Between the base of a display robot and the deck above it there is a shadow gap, and we need the wall that closes it and lets light out at the four corners. It stands on a flat ledge, 791 x 556 mm with 68 mm corners and 26 mm wide; take the ledge's top as zero and the robot's middle as centre. The deck's edge hangs down to 25 mm, and the plate inside it lies at 38 mm. A rail under the deck also comes down to 25 mm and reaches 378 mm forward. The display's glass stands in that rail and runs on over the wall to 392 mm forward; its lower edge lies at 30.7 mm, and its lower front corner is rounded to 15 mm.

The lamps shine round each corner, from 265 mm out lengthwise to 141 mm out crosswise, through lenses fixed behind the wall. The deck rests on posts, not here. Indoor use with wet wiping; 200 a year.

No load passes through this wall, so thin sheet is enough: 1.52 mm DC01, laser-cut as a strip, rolled at four corners and closed with one welded seam. It is powder coated with its ledge.

The wall is set in by 10 mm from the ledge's edge, which makes the shadow. Its inner face is then 384 mm forward, 6 mm clear of the rail.

It is 29 mm high. That carries it 4 mm up behind the deck's hanging edge, so nobody looks over it, and leaves 9 mm to the plate above. The glass comes nearer: its rounded corner passes 3 mm from the wall's top edge, so the wall must not grow taller.

The corner windows are 22 mm high and open at the bottom, where the ledge closes them. The 7 mm band left above keeps the ring in one piece and gives the lenses a face to bond to.

The model, in build123d:

```python
"""Neck."""

from build123d import *

T_SKIN = 1.52
SHELL_L = 791
SHELL_W = 556
SHELL_R = 68
LEDGE_Z = 277
NECK_IN = 10
NECK_TOP = 306
LENS_FROM, LENS_TOP = (265, 141), 299  # the lamp windows run round the corners from here
UP = (Align.CENTER, Align.CENTER, Align.MIN)


def plan(inset, wall=0):
    """The shell's outline set in by inset, or a ring of that outline."""
    with BuildSketch() as outline:
        RectangleRounded(SHELL_L - 2 * inset, SHELL_W - 2 * inset, SHELL_R - inset)
        if wall:
            RectangleRounded(SHELL_L - 2 * (inset + wall), SHELL_W - 2 * (inset + wall), SHELL_R - inset - wall, mode=Mode.SUBTRACT)
    return outline.sketch


with BuildPart() as neck:
    extrude(plan(NECK_IN, T_SKIN), amount=NECK_TOP - LEDGE_Z)
    with GridLocations(SHELL_L, SHELL_W, 2, 2):
        Box(SHELL_L - 2 * LENS_FROM[0], SHELL_W - 2 * LENS_FROM[1], LENS_TOP - LEDGE_Z, align=UP, mode=Mode.SUBTRACT)

result = neck.part
```
